This panel closes the rear of a hinged guard, 379 mm long, so that nobody can reach a balancing machine's turning drive shaft; 60 are needed a year. Measured from the guard's lower edge and its headstock end, it joins the far end wall and the inner face of a flange hanging 30 mm down from the top, whose underside is 240 mm up with a 2 mm bend radius, and rests on a fixed lug 11 to 61 mm along; the hinge lies 231 mm in front of the flange and 8 mm below the edge. An 8 mm lock bolt crosses it 218 mm along and 24 mm up, and when withdrawn ends 4 mm before the flange; outside sits the lock's striker plate, 44 mm wide and 10 to 56 mm up, with two M5 screws 28 mm apart at 48 mm, which must hold 1,000 N.

A flat panel is enough here, so I laser cut it from 2 mm DC01, spot-weld it inside the guard's flange and powder coat it with the guard. It is 238 mm high. That laps the flange by 26 mm and ends just below the bend's radius. Its lower edge is level with the guard's and lands on the lug.

The notch for the bolt is 16 mm wide, 4 mm clear of the bolt all round, and open at the bottom. A closed hole would catch: as the guard swings up, the panel's lower edge moves 2.7 mm inward by the time it passes the bolt's top, and the withdrawn bolt ends only 2 mm inside the sheet. The striker outside closes the notch again, except for its lowest 10 mm.

Two 6.4 mm holes take pressed-in M5 nuts, since 2 mm of sheet is too thin for an M5 thread. Their shanks reach only 0.9 mm into the sheet, so at 1,000 N each hole's edge bears 500 / (6.4 x 0.9) = 87 N/mm², still well below the 140 N/mm² at which the softest DC01 yields.

The part in CadQuery (millimetres):

```python
"""Guard back."""

import cadquery as cq

SIDES = (-1, 1)
SHEET = 2  # all folded sheet; the inside bend radius is one thickness
CLINCH_NUTS = {4: (7.9, 2, 5.4), 5: (8.7, 2, 6.4), 6: (11, 4, 8.7)}  # body, height, hole in the sheet
GUARD_X = (662, 1041)
GUARD_Z = (1298, 1540)
BRACKET_SHELF = 10
GUARD_LOCK_AT = (880, 90)
BOLT_D = 8
BOLT_Z = 14
STRIKER_SCREWS = [(s * 14, BOLT_Z + 24) for s in SIDES]

lock = (GUARD_LOCK_AT[0] - GUARD_X[0], BRACKET_SHELF)

back = (
    cq.Workplane("XZ")
    .rect(GUARD_X[1] - GUARD_X[0], GUARD_Z[1] - GUARD_Z[0] - 2 * SHEET, centered=False)
    .extrude(SHEET)
    .edges("|Y")
    .fillet(SHEET)
)
bolt_slot = (
    cq.Workplane("XZ")
    .center(lock[0], 0)
    .slot2D(2 * (lock[1] + BOLT_Z + BOLT_D), 2 * BOLT_D, 90)
    .extrude(SHEET)
)
screw_holes = (
    cq.Workplane("XZ")
    .center(*lock)
    .pushPoints(STRIKER_SCREWS)
    .circle(CLINCH_NUTS[5][2] / 2)
    .extrude(SHEET)
)

result = back.cut(bolt_slot).cut(screw_holes)
```
